This cover closes the top of a heated shaking incubator and keeps chamber air away from the heater's mains terminals. Positions are in mm: x from the cabinet's middle, y from its front face, z from its rim.
- Cabinet rim: flat, 800 × 555, with M6 threads at x ±381, y 20 and 535.
- Chamber: open from x −366 to 195, y 22 to 524.
- Terminals and leads: x 230 to 350, y 78 to 458, up to z 42.
- Seal: a flat sponge band 10 wide and 3 thick, to be squeezed to 2. Its outer edge runs at x ±379, y 9 and 537, and a crossbar at x 207 parts chamber from terminals.
- Height available: 160.
- Temperature: 65 °C in the chamber, about 20 °C outside.
- Cleaning: detergent and 70% ethanol.
- Volume: 600 a year.

Heat and moisture have to stay in the chamber, so I mould the cover in integral-skin polyurethane foam and paint it. It insulates without a second shell, and reaction moulding suits 600 a year. Ordinary polyurethane foam burns, and this cover encloses mains terminals, so I choose a flame-retardant grade, UL 94 V-1 or better. That rating has to hold at the density we mould and at 15 mm, the thinnest foam round the terminals. 

The height follows from the terminals. Their room is 52 mm deep, 10 mm more than the leads need, and 15 mm of foam above it makes the cover 67 mm high. Over the chamber a 35 mm recess leaves 32 mm of foam. At 0.05 W/(m K) that loses 0.05 / 0.032 × 0.28 m² × 45 K = 20 W.

The seal lies in a groove 2 mm deep, so the cover lands on the rim when the band is squeezed by the right amount. The groove is 0.8 mm wider on each side, and its outer corners have a 33.8 mm radius to pass inside the screws.

The screw holes are counterbored to leave 15 mm under the washers, so short M6 screws reach the rim. The cabinet is a foam moulding too, and if each is 0.1% off, they differ by 1.5 mm over the 762 mm between the screws. Corner to corner, over 920 mm, it is 1.8 mm. Holes of the usual 6.6 mm would take up only 0.6 mm, and the screws would miss their threads, so the holes are 8 mm wide, which takes up 2 mm. The counterbores are 16 mm wide at the top and taper to 14.2 mm, where the 12 mm washers and the screws in them have 2.6 mm of play. From 15 mm they would taper to 13.2 mm and leave only 1.6 mm.

The model, in FreeCAD:

```python
"""Top cover, in flame-retardant polyurethane foam, UL 94 V-1 or better."""

import math

import FreeCAD as App
import Part
from FreeCAD import Vector

WIDTH = 800
DEPTH = 555
HEIGHT = 805
RIM_Z, EDGE_R, DRAFT = 738, 8, 1
SLOPE = math.tan(math.radians(DRAFT))
CHAMBER_X = (-366, 285)
CHAMBER_Y = (22, 524)
CHAMBER_R = 20
WIDE_HOLE = 8  # for M6, as cover and cabinet shrink differently
TOP_SCREWS = [(x, y) for x in (-381, 381) for y in (20, DEPTH - 20)]
TOP_GRIP = 15  # cover under the screws' washers
SEAL_W = 10
SEAL_GROOVE = 2
SEAL_BAR = 207
SEAL_R = CHAMBER_R + 13
SEAL_X, SEAL_Y = (CHAMBER_X[0] - 13, 13 - CHAMBER_X[0]), (CHAMBER_Y[0] - 13, CHAMBER_Y[1] + 13)
AIR_X = 195
UP = Vector(0, 0, 1)


def size(span):
    return span[1] - span[0]


def about(middle, length):
    return middle - length / 2, middle + length / 2


def wider(span, by):
    return span[0] - by, span[1] + by


def drafted(xs, ys, height, radius):
    """A block on z = 0 with round corners, its sides leaning in by the draft."""
    inset = height * SLOPE
    top_xs, top_ys = wider(xs, -inset), wider(ys, -inset)
    # the corners' axes
    cx, cy = wider(xs, -radius), wider(ys, -radius)
    across = Part.makePolygon([
        Vector(xs[0], cy[0], 0), Vector(xs[1], cy[0], 0),
        Vector(top_xs[1], cy[0], height), Vector(top_xs[0], cy[0], height),
        Vector(xs[0], cy[0], 0),
    ])
    along = Part.makePolygon([
        Vector(cx[0], ys[0], 0), Vector(cx[0], ys[1], 0),
        Vector(cx[0], top_ys[1], height), Vector(cx[0], top_ys[0], height),
        Vector(cx[0], ys[0], 0),
    ])
    body = Part.Face(across).extrude(Vector(0, size(cy), 0))
    parts = [Part.Face(along).extrude(Vector(size(cx), 0, 0))]
    for x, y, turn in ((cx[1], cy[1], 0), (cx[0], cy[1], 90), (cx[0], cy[0], 180), (cx[1], cy[0], 270)):
        corner = Part.makeCone(radius, radius - inset, height, Vector(x, y, 0), UP, 90)
        parts.append(corner.rotated(Vector(x, y, 0), UP, turn))
    return body.multiFuse(parts).removeSplitter()


def fillet_top(shape, height, radius):
    return shape.makeFillet(radius, [e for e in shape.Edges if e.CenterOfMass.z > height - 0.01])


def pocket(xs, ys, depth, radius, foot):
    """The drafted room that a core leaves."""
    return fillet_top(drafted(xs, ys, depth, radius), depth, foot)


def cored(place, d, depth):
    """The hole that a tapered pin leaves under a place."""
    return Part.makeCone(d / 2, d / 2 - depth * SLOPE, depth, place, Vector(0, 0, -1))


def seal_edges(more=0):
    """The top seal's outline and its two windows, with the band wider by so much a side: x, y, radius of the left and of the right corners."""
    (left, right), ys, r = wider(SEAL_X, -SEAL_W - more), wider(SEAL_Y, -SEAL_W - more), SEAL_R - SEAL_W - more
    bar = about(SEAL_BAR, SEAL_W + 2 * more)
    return [(wider(SEAL_X, more), wider(SEAL_Y, more), SEAL_R + more, SEAL_R + more), ((left, bar[0]), ys, r, 3 - more), ((bar[1], right), ys, 3 - more, r)]


def seal_band(more, height):
    blocks = []
    for xs, ys, left, right in seal_edges(more):
        block = Part.makeBox(size(xs), size(ys), height, Vector(xs[0], ys[0], 0))
        for x, radius in ((xs[0], left), (xs[1], right)):
            upright = [e for e in block.Edges
                       if abs(e.CenterOfMass.x - x) < 0.01 and e.BoundBox.ZLength > height / 2]
            block = block.makeFillet(radius, upright)
        blocks.append(block)
    return blocks[0].cut(blocks[1]).cut(blocks[2])


tall = HEIGHT - RIM_Z
cover = drafted((-WIDTH / 2, WIDTH / 2), (0, DEPTH), tall, EDGE_R + 2)
cover = fillet_top(cover, tall, EDGE_R)
# the chamber's ceiling, and the room for the heater's terminals
for xs, ys, depth in (((CHAMBER_X[0], AIR_X), CHAMBER_Y, 35), ((SEAL_BAR + 9, 365), (60, DEPTH - 60), 52)):
    cover = cover.cut(pocket(xs, ys, depth, CHAMBER_R, 5))
cover = cover.cut(seal_band(0.8, SEAL_GROOVE))
for x, y in TOP_SCREWS:
    cover = cover.cut(Part.makeCylinder(WIDE_HOLE / 2, TOP_GRIP, Vector(x, y, 0)))
    cover = cover.cut(cored(Vector(x, y, tall), 16, tall - TOP_GRIP))

result = cover
Part.show(result)
```
